A small gear in a robot's wrist runs on a pin that stands out from an aluminium cover. The pin is held at one end only. Zero is the cover's inner floor; distances run inward.

- Cover: 12 mm thick here, with a reamed 14 mm hole right through. The joint must keep grease in and the pin from turning.
- A 1 mm shim, 15 mm bore, lies on the floor.
- Two ball bearings of 15 mm bore follow, from 1 to 15 mm. Their inner rings stand still, must slide on by hand and have to be held endwise. Their faces are 19.2 mm across.
- The gear round them has a 25 mm opening at its inner end.
- A wall stands 19 mm from the floor.
- Load: 2.1 kN sideways, 9 mm from the floor.
- 300 a year.

The pin is a stepped piece of 42CrMo4 bar that locates everything by its own shoulders.

Its head is 19 mm across and 2.5 mm thick. It covers the face of the inner ring without reaching the bearing's seal, passes the gear's 25 mm opening and stays 1.5 mm off the wall. The journal is 14.98 mm, so the bearings slide on. It is 15 mm long, exactly the two bearings and the shim, so they are held between the head and the floor when the pin is home.

The seat is 14.05 mm, pressed by 0.05 mm into the cover, and 12 mm long, so it ends flush outside. The press holds the pin and closes the hole.

The weakest section is where the seat enters the cover: 2,100 N × 9 mm on a 14 mm round gives 70 MPa, which is light for this steel. The bearing seat is finish-turned in the first chucking.

The model, in CadQuery:

```python
"""Idler pin, along z. The cover's inner floor is at z = 106, and inward is -z."""

import cadquery as cq

CHAMFER = 0.5
PIN_PRESS = 0.05
SLIP = 0.02
IDLER_BEARINGS, IDLER_FLOOR, IDLER_SEAT = (91, 98), 106, 14  # the inner rings lie between the pin's head and a shim on the cover

result = (
    cq.Workplane("XY", origin=(0, 0, 88.5))
    .circle(19 / 2)
    .extrude(IDLER_BEARINGS[0] - 88.5)
    .edges("%CIRCLE")
    .chamfer(CHAMFER)
    .faces(">Z")
    .workplane()
    .circle((15 - SLIP) / 2)
    .extrude(IDLER_FLOOR - IDLER_BEARINGS[0])
    .faces(">Z")
    .workplane()
    .circle((IDLER_SEAT + PIN_PRESS) / 2)
    .extrude(118 - IDLER_FLOOR)
    .faces(">Z")
    .edges()
    .chamfer(CHAMFER)
)
```
